In a robot's wheel suspension a carrier slides up and down two vertical guide rods, pushed down by two coil springs. This part joins the tops of the rods, sets their pitch and passes the springs' thrust into the rods, which hold it down. A level plate above, 3 mm thick, steadies it sideways. Everything lies on one line, measured from its middle and from the plate's underside. The rods are 12 mm g6, tapped M5, at 55 mm to either side, and end 5 mm below the plate. The springs, 26 mm across, stand at 21 mm and end 7.5 mm below it. M5 screws come down through the plate at 42 mm. Each spring pushes with up to 104 N, and elastic stops 28 mm across, round the rods, may add 800 N together. A year's output takes 400.

The rods bind if their pitch at the top differs from that at the foot, so both seats must be cut in one set-up. I saw 31.75 x 9.525 mm flat bar in 6061-T6 to 140 mm and mill all seats from below in one clamping.

Each rod enters a 12 mm bore 4.5 mm deep, with a lead-in chamfer. The 5 mm left above it takes a countersunk M5 screw into the rod's end, whose head lies flush with the top face. That face can then lie flat against the plate. The plate is too thin to back the bar against springs and stops: the two countersunk screws hold it, with up to (2 x 104 + 800) / 2 = 504 N each, which is little for M5. The stops push right at the rods, and the springs 34 mm inside them, which gives 104 x 34 = 3540 N mm. Across the pockets that makes about 15 MPa, and the bar bends by less than 0.06 mm.

The springs sit in 28 mm pockets, 2 mm deep: enough to keep them from wandering, with 1 mm of play all round. Two M5 threads at 42 mm go right through, with 4.5 mm of metal to the pocket on one side and to the rod's bore on the other.

The part in FreeCAD (millimetres):

```python
"""Rod bridge."""

import FreeCAD as App
import Part
from FreeCAD import Vector

PLATE = 3.04
CASTOR_H = 87
ROD_D = 12
ROD_Y = 55
ROD_L = 117
CARRIER_L = 140
LEAD_IN = 0.5
BRIDGE_W, BRIDGE_H, BRIDGE_SCREW_Y = 31.75, 9.525, 42
SPRING_Y, SPRING_POCKET, SPRING_SEAT = 21, 28, 2
CHASSIS_Z = CASTOR_H
FLOOR_Z = CHASSIS_Z + PLATE
PILLAR_H = 122
LIDAR_PLATE_Z = FLOOR_Z + PILLAR_H
CAP_SINK = 11.2
CLEAR = {3: 3.4, 4: 4.5, 5: 5.5, 6: 6.6, 8: 9, 10: 11, 12: 12.5}


def grid(size, at=(0, 0)):
    """The two or four corners of a hole pattern."""
    return sorted({(at[0] + sx * size[0] / 2, at[1] + sy * size[1] / 2) for sx in (-1, 1) for sy in (-1, 1)})


def corners(x, y):
    return grid((2 * x, 2 * y))


def holes(d, spots, depth):
    """Holes that reach depth to both sides of the plane."""
    return [Part.makeCylinder(d / 2, 2 * depth, Vector(x, y, -depth)) for x, y in spots]


BRIDGE_Z = LIDAR_PLATE_Z - BRIDGE_H
ROD_SEAT = FLOOR_Z + ROD_L - BRIDGE_Z
ROD_PAIR, SPRING_PAIR = corners(0, ROD_Y), corners(0, SPRING_Y)


def make_rod_bridge():
    """Sets the pitch of a pair of rods at their tops, and takes the springs' push. Its own underside is at z = 0 and the plate's at z = BRIDGE_H; rods and springs stand in line along y."""
    bridge = Part.makeBox(BRIDGE_W, CARRIER_L, BRIDGE_H, Vector(-BRIDGE_W / 2, -CARRIER_L / 2, 0))
    bridge = bridge.cut(holes(ROD_D, ROD_PAIR, ROD_SEAT))
    rims = [e for e in bridge.Edges if isinstance(e.Curve, Part.Circle) and abs(e.CenterOfMass.z) < 0.01]
    bridge = bridge.makeChamfer(LEAD_IN, rims)
    bridge = bridge.cut(holes(SPRING_POCKET, SPRING_PAIR, SPRING_SEAT))
    bridge = bridge.cut(holes(5, corners(0, BRIDGE_SCREW_Y), BRIDGE_H))
    r, sink_r = CLEAR[5] / 2, CAP_SINK / 2
    sink = sink_r - r
    for x, y in ROD_PAIR:
        bridge = bridge.cut(Part.makeCylinder(r, BRIDGE_H, Vector(x, y, 0)))
        bridge = bridge.cut(Part.makeCone(r, sink_r, sink, Vector(x, y, BRIDGE_H - sink)))
    return bridge


result = make_rod_bridge()
Part.show(result)
```
